- Last gear of a toy's walking drive. It turns a crankshaft through a clutch that slips when a child holds a leg.
- Datum: the face toward the clutch, with distances measured away from it.
- It is driven by an acetal gear: 36 teeth, module 0.5, 20 degrees, 18 mm between centres, teeth from 0 to 2.5 mm.
- It runs on a round steel shaft, 3 mm across, and rests against a bush at 5.3 mm. A spring presses it there with up to 6 N.
- The acetal clutch plate has two dogs on opposite sides, at 6.6 and 4.6 mm radius: 1.4 mm long radially, 0.8 mm high, 0.8 mm wide at the tip, flanks at 40 degrees. A tooth lies in line with the outer dog.
- An assembly pin, 1.6 mm across, comes from the far side at 6 mm radius, a quarter turn anticlockwise from the outer dog as seen from the clutch.
- The clutch slips at 45 mN m, or 67 if dry.
- 200,000 a year, greased.

The mating gear and the clutch plate are acetal, so the gear is PA6: unlike plastics wear less on each other. At 67 mN m a tooth carries 67 / 9 = 7.4 N, or about 16 MPa at its root, which is modest for nylon.

The mating gear fixes 36 teeth and a width of 2.5 mm. Nylon swells, so the roots are cut 1.35 modules deep, which leaves about 0.2 mm under the mating tips.

The gear must turn on the shaft while the clutch slips. Its bore is 3.1 mm, and a hub 5.6 mm across lengthens the bearing to 5.3 mm and takes the spring's thrust to the bush.

Two ramped pockets match the dogs with 0.15 mm of room at each end. Because their radii differ, the plate drops in at one angle only. A blind hole, 1.6 mm deep in the far face, takes the assembly pin. It is 1.7 mm across, because a hole of 1.6 mm, the same as the pin, would have no play and could jam.

Injection moulding forms teeth, pockets and hub in one shot, parted at the gear's far face.

The model, in FreeCAD:

```python
"""Shaft gear. It turns on the shaft's round land when the clutch slips.

The face toward the clutch is at y = -1.3, and distances from it run toward -y. The outer dog's pocket is on +x.
"""

import math
import FreeCAD as App
import Part
from FreeCAD import Vector

GAP = 0.15  # between mouldings that meet
DRAFT = math.tan(math.radians(1))
SHAFT_D = 3
SHAFT_LAND = (-6.6, -1.1)  # ends of the shaft's round length; the bush stands at the first
MODULE, BACKLASH = 0.5, 0.14
WHEEL_TEETH = 36
WHEEL_DEDENDUM = 1.35  # modules
FACE = 2.5
IDLER_Y = -3.8
JOURNAL_D = 5.6
TIMING_R, TIMING_D = 6, 1.6  # the assembly pin: its distance from the axis, and its diameter
DOG_RADII, DOG_LENGTH, DOG_H, DOG_TIP, DOG_RAMP = (6.6, -4.6), 1.4, 0.8, 0.8, 40
PLATE_Y = IDLER_Y + FACE
Y = Vector(0, 1, 0)


def post(d, tip, root):
    """A boss of diameter d at tip, with draft toward root."""
    length = root - tip
    return Part.makeCone(d / 2, d / 2 + length * DRAFT, length, Vector(0, tip, 0), Y)


def seat(x, z, d, mouth, floor):
    """A short straight hole with a lead-in at its mouth."""
    lead = 0.25
    cone = Part.makeCone(d / 2 + lead, d / 2, lead, Vector(x, mouth, z), Y)
    hole = Part.makeCylinder(d / 2, floor - mouth - lead, Vector(x, mouth + lead, z), Y)
    return cone.fuse(hole)


def teeth(count, start, end):
    """Involute teeth of 20 degrees, the first on +x, with short tips and radial roots."""
    pitch = MODULE * count / 2
    base = pitch * math.cos(math.radians(20))
    tip = pitch + MODULE * 0.9
    root = pitch - MODULE * WHEEL_DEDENDUM

    def involute(r):
        a = math.acos(min(base / r, 1))
        return math.tan(a) - a

    def half(r):
        return (math.pi * MODULE - BACKLASH * 1.5) / (4 * pitch) + involute(pitch) - involute(r)

    def at(r, a):
        return Vector(r * math.cos(a), start, r * math.sin(a))

    low = max(base, root)
    middle = (low + tip) / 2
    edges = []
    for k in range(count):
        a, following = 2 * math.pi * k / count, 2 * math.pi * (k + 1) / count
        edges += [
            Part.LineSegment(at(root, a - half(low)), at(low, a - half(low))).toShape(),
            Part.Arc(at(low, a - half(low)), at(middle, a - half(middle)), at(tip, a - half(tip))).toShape(),
            Part.LineSegment(at(tip, a - half(tip)), at(tip, a + half(tip))).toShape(),
            Part.Arc(at(tip, a + half(tip)), at(middle, a + half(middle)), at(low, a + half(low))).toShape(),
            Part.LineSegment(at(low, a + half(low)), at(root, a + half(low))).toShape(),
            Part.LineSegment(at(root, a + half(low)), at(root, following - half(low))).toShape(),
        ]
    return Part.Face(Part.Wire(edges)).extrude(Y * (end - start))


def dogs(by=0.0):
    """The clutch's two ramped teeth; with by, their pockets."""
    def half(depth):
        return DOG_TIP / 2 + (DOG_H - depth) / math.tan(math.radians(DOG_RAMP)) + by / 5

    solids = []
    for r in DOG_RADII:
        x = r - DOG_LENGTH / 2 - by
        side = [Vector(x, PLATE_Y - depth, k * half(depth))
                for depth, k in ((-0.1, -1), (DOG_H + by / 2, -1), (DOG_H + by / 2, 1), (-0.1, 1))]
        face = Part.Face(Part.makePolygon(side + side[:1]))
        solids.append(face.extrude(Vector(DOG_LENGTH + 2 * by, 0, 0)))
    return solids


gear = teeth(WHEEL_TEETH, IDLER_Y, PLATE_Y).fuse(post(JOURNAL_D, SHAFT_LAND[0], IDLER_Y + 1))
gear = gear.cut([
    seat(0, 0, SHAFT_D + 0.1, SHAFT_LAND[0], 0),
    seat(0, -TIMING_R, TIMING_D + 0.1, IDLER_Y, IDLER_Y + 1.6),
    *dogs(GAP),
])

result = gear.removeSplitter()
Part.show(result)
```
